Half of a case that seals a zinc weight into the tail of a pool cleaner's body. Sizes in mm; y from the body's middle plane, x rearward, z up from the floor.

- Body pocket at y = 0: z 63.6 to 90.4; front wall 1.5 behind an arc through (129, 62), (143, 75), (152, 92); rear wall an arc of radius 86.2 about (126, 136). It widens outward by 0.55°.
- A web 2 thick crosses the pocket at y = 0, with an opening 1.2 inside the outline. The cover bears on its lip.
- The other half's spigot comes through to y = 7, 1.4 inside the pocket outline.
- The outer face follows the body's flank: y = 28.5 at (160, 83), falling 0.15 per mm rearward and rising 0.12 per mm upward.
- The cast weight leaves 2.8 for wall and 0.3 for play, and must not rattle.
- Keep chlorinated water out; sunlight.
- 50,000 a year.

Water must not reach the zinc, so the joint decides this cover. It is a cup in ASA, which stands sunlight and takes solvent cement, and it is injection moulded.

Its open edge bears on the web's lip. Inside that edge, a step 6.3 mm deep takes the other half's spigot with about 0.04 mm of play, a gap for cement. The two halves clamp the lip between them, so the same joint seals the case and fixes it in the body.

The outside has 0.2 mm of play in the pocket. Beyond the step the walls are about 3 mm and the face 2.8 mm, with inside fillets of 1.4 mm at the face.

Castings vary, so a rib at the middle of each of the four side walls grips the weight. Its sharp crest stands 0.2 mm inside the weight's nominal outline, and crushes as the weight is pushed home. A rib that ended on that outline would crush nothing and leave a smaller casting loose; this one still reaches a casting that is 0.2 mm smaller on each side. The face has no ribs: they would be too flat to crush, and a casting that is too long would hold the case open. The 0.3 mm of play there is left for such a casting.

The weight's other end needs the same grip. The other half's designer is asked for the same four ribs, with crests 0.2 mm inside the weight's outline, and none on the face.

The part in build123d (millimetres):

```python
"""Far weight cover."""

import math
from functools import cache
from build123d import *

CORE_DRAFT = 0.5
PLAY = 0.3
DECK_Z = 36
DECK_WALL = 3
TONGUE_Z = (30, 33)
WALL = 2.3
WEB_T = 2
LEAF_REACH = 44
LEAF_DRAFT = 0.55
FRONT_LEG_X, FRONT_LEG_Z = -42, 42
FRONT_BAND = [(-62, FRONT_LEG_Z), (3, 158), (124, 212.5)]
NOTCH = (181.5, 155)
HORN = (226, 179)
REAR_BAND = [(218, 124), (203, 90.5), (162, 54), (130, 46), (90, 42), (50, 41)]
LOUVRES, LOUVRE_Z, LOUVRE_PITCH = 5, 62, 30
POCKET_WALL = [(129, 62), (143, 75), (152, 92)]
COVER_WALL, COVER_LIP, COVER_PLAY, COVER_LAP = 2.8, 1.2, 0.2, 6
COVER_FACE, COVER_FALL = (160, -28.5, 83), (0.15, -0.12)
COVER_CORNER, COVER_ROOT = 2.2, 1.4
BALLAST_PLAY = 0.3
CRADLE_CRUSH, CRADLE_CREST = 0.2, 60  # how far the ribs reach into a nominal weight, and the angle of their crests


def lean(depth, angle=CORE_DRAFT):
    return depth * math.tan(math.radians(angle))


def leaf_outline():
    """The leaf's outside on the middle plane: front leg and band, top plate, horn, rear band and leg."""
    foot_z, leg_x = TONGUE_Z[0] - 4, REAR_BAND[-1][0]
    with BuildSketch() as leaf:
        with BuildLine():
            Polyline((leg_x, foot_z), (FRONT_LEG_X, foot_z), (FRONT_LEG_X, FRONT_LEG_Z), FRONT_BAND[0])
            ThreePointArc(*FRONT_BAND)
            Polyline(FRONT_BAND[-1], NOTCH, HORN)
            arc = ThreePointArc(HORN, *REAR_BAND[:2])
            for point in REAR_BAND[2:]:
                arc = TangentArc(arc @ 1, point, tangent=arc % 1)
            Line(REAR_BAND[-1], (leg_x, foot_z))
        make_face()
        for corner, radius in ((FRONT_BAND[0], 7), (FRONT_BAND[-1], 2), (HORN, 4), (NOTCH, 1), ((FRONT_LEG_X, FRONT_LEG_Z), 1), (REAR_BAND[-1], 1)):
            fillet(leaf.vertices().sort_by_distance(corner)[0], radius)
    return leaf.sketch


@cache
def bays():
    """The openings between the louvres as they are at LEAF_REACH from the middle plane; the first is the weight's pocket."""
    with BuildSketch() as sketch:
        add(leaf_outline())
        offset(amount=-WALL - lean(LEAF_REACH, LEAF_DRAFT))
        with Locations(*[(0, LOUVRE_Z + k * LOUVRE_PITCH) for k in range(LOUVRES)]):
            Rectangle(4 * HORN[0], WALL, mode=Mode.SUBTRACT)
        with BuildLine(mode=Mode.PRIVATE) as wall:
            ThreePointArc(*POCKET_WALL)
        SlotArc(wall.edges()[0], WALL - 0.2, mode=Mode.SUBTRACT)
        with Locations((0, DECK_Z - DECK_WALL / 2)):
            Rectangle(4 * HORN[0], 20, align=(Align.CENTER, Align.MAX), mode=Mode.SUBTRACT)
    return sketch.faces().sort_by_distance((COVER_FACE[0], COVER_FACE[2]))


def rounded(face, radius):
    """The outline with its corners and tips rounded."""
    return Face(face.outer_wire().offset_2d(-radius, Kind.INTERSECTION).offset_2d(radius, Kind.ARC))


def tapered(face, start, end, angle):
    """An outline (x, z) drawn at y = start and shrinking by its draft on the way to y = end."""
    flat = face if face.normal_at().Z > 0 else -face
    solid = Solid.extrude_taper(flat, (0, 0, abs(end - start)), angle)
    placed = solid.moved(Plane.XZ.location)
    return (placed if end < start else placed.mirror(Plane.XZ)).translate((0, start, 0))


def pocket_outline(inset):
    """The weight's pocket on the middle plane, so much smaller all round."""
    with BuildSketch() as sketch:
        add(bays()[0])
        offset(amount=-lean(LEAF_REACH, LEAF_DRAFT) - inset, kind=Kind.INTERSECTION)
    return sketch.sketch


def cover_plane(depth=0.0):
    """The near cover's face, which leans with the flank, or a plane so far behind it."""
    return Plane(COVER_FACE, z_dir=(COVER_FALL[0], -1, COVER_FALL[1])).offset(-depth)


def pocket_prism(inset, start, end, angle, corner=1.2):
    return tapered(rounded(pocket_outline(inset).face(), corner), start, end, angle)


def cradle():
    """A crush rib at the middle of each side wall, where their pushes on the weight nearly balance. Its crest follows the weight's draft."""
    ribs = []
    for wall in pocket_outline(COVER_WALL).edges():
        middle, along = wall @ 0.5, wall % 0.5
        sections = []
        for depth in (2 * COVER_LAP, LEAF_REACH - 8):
            height = BALLAST_PLAY + CRADLE_CRUSH + lean(depth, LEAF_DRAFT)
            half = lean(height, CRADLE_CREST / 2)
            # A rhombus, whose outer half is lost in the wall
            corners = [(half, 0), (0, height), (-half, 0), (0, -height)]
            sections.append(Wire.make_polygon([(middle.X + a * along.X - b * along.Y, -depth, middle.Y + a * along.Y + b * along.X) for a, b in corners]))
        ribs.append(Solid.make_loft(sections))
    return ribs


@cache
def weight_cover_cup():
    """What both covers share, as on the near side: a cup that bears on the lip of the body's web."""
    reach = -LEAF_REACH + 8
    with BuildPart() as hollow:
        add(pocket_prism(COVER_WALL, COVER_LAP + WEB_T, reach, LEAF_DRAFT, COVER_CORNER))
        split(bisect_by=cover_plane(COVER_WALL), keep=Keep.BOTTOM)
        fillet(hollow.faces().filter_by(GeomType.PLANE).sort_by(Axis.Y)[0].edges(), COVER_ROOT)
        add(cradle(), mode=Mode.SUBTRACT)
    with BuildPart() as cup:
        add(pocket_prism(COVER_PLAY - lean(-reach, LEAF_DRAFT), reach, -WEB_T / 2, LEAF_DRAFT, COVER_CORNER))
        split(bisect_by=cover_plane(), keep=Keep.BOTTOM)
        fillet(cup.faces().filter_by(GeomType.PLANE).sort_by(Axis.Y)[0].edges(), 0.6)
    return cup.part, hollow.part


cup, hollow = weight_cover_cup()
with BuildPart() as cover:
    add(cup)
    add([hollow, pocket_prism(COVER_LIP + COVER_PLAY - 0.03, 0, -WEB_T / 2 - COVER_LAP - PLAY, CORE_DRAFT)], mode=Mode.SUBTRACT)
    mirror(about=Plane.XZ, mode=Mode.REPLACE)

result = cover.part
```
